Two brush rollers run between the 3 mm side plates of a welded sweeping deck, and each shaft end needs a seat for a sealed 15 × 32 × 9 bearing. The shafts go in from the side through 40.2 mm holes, which must be closed again against dust. Three M3 threads lie round each hole on a 50 mm circle. The shaft's shoulder stops the bearing 5 mm inside the plate's outer face, and the rim of a gear or pulley turns from 7.5 mm outside it. A guard round these wheels leaves 29.5 mm from the shaft's axis. Belt pull and tension load a bearing with about 310 N. The weld leaves the plates a few tenths out in width. Output is 4,000 a year.

A 3 mm plate is too thin to seat a 9 mm bearing, so the seat is a separate flanged ring, turned from 6061. It goes in from outside after the shaft and closes the hole.

A 40 mm spigot centres it in the plate and reaches 8 mm inward, so most of the bearing lies within the plate line and little stands outside. The flange is 58 mm across and 4 mm thick; with the M3 button heads it stays about 2 mm clear of the gear or pulley.

The bearing's seat is H7 and 9.5 mm deep. The extra 0.5 mm lets the bearing move along the shaft's axis, so a deck that the weld has left wide doesn't clamp the bearings; a narrow one only adds to their play. An inner lip of 27 mm bore holds the bearing in. The spigot's wall is 4 mm; 310 N over 32 × 9 mm is only about 1 MPa on the seat.

The model, in CadQuery:

```python
"""Bearing housing."""

import cadquery as cq

HOUSING_D, HOUSING_SPIGOT, HOUSING_PCD = 58, 40, 50

HOUSING_OUTSIDE = [(HOUSING_SPIGOT / 2 - 0.5, -8), (HOUSING_SPIGOT / 2, -7.5), (HOUSING_SPIGOT / 2, 0), (HOUSING_D / 2, 0), (HOUSING_D / 2, 4)]
HOUSING_INSIDE = [(16.5, 4), (16.005, 3.5), (16.005, -5.5), (13.5, -5.5), (13.5, -8)]  # H7 seat for a bearing 6002, with 0.5 of float for the welded deck

result = (
    cq.Workplane("XZ")
    .polyline(HOUSING_OUTSIDE + HOUSING_INSIDE)
    .close()
    .revolve(360, (0, 0, 0), (0, 1, 0))
    .faces(">Z")
    .workplane(origin=(0, 0, 0))
    .polarArray(HOUSING_PCD / 2, 90, 360, 3)
    .hole(3.4)
)
```
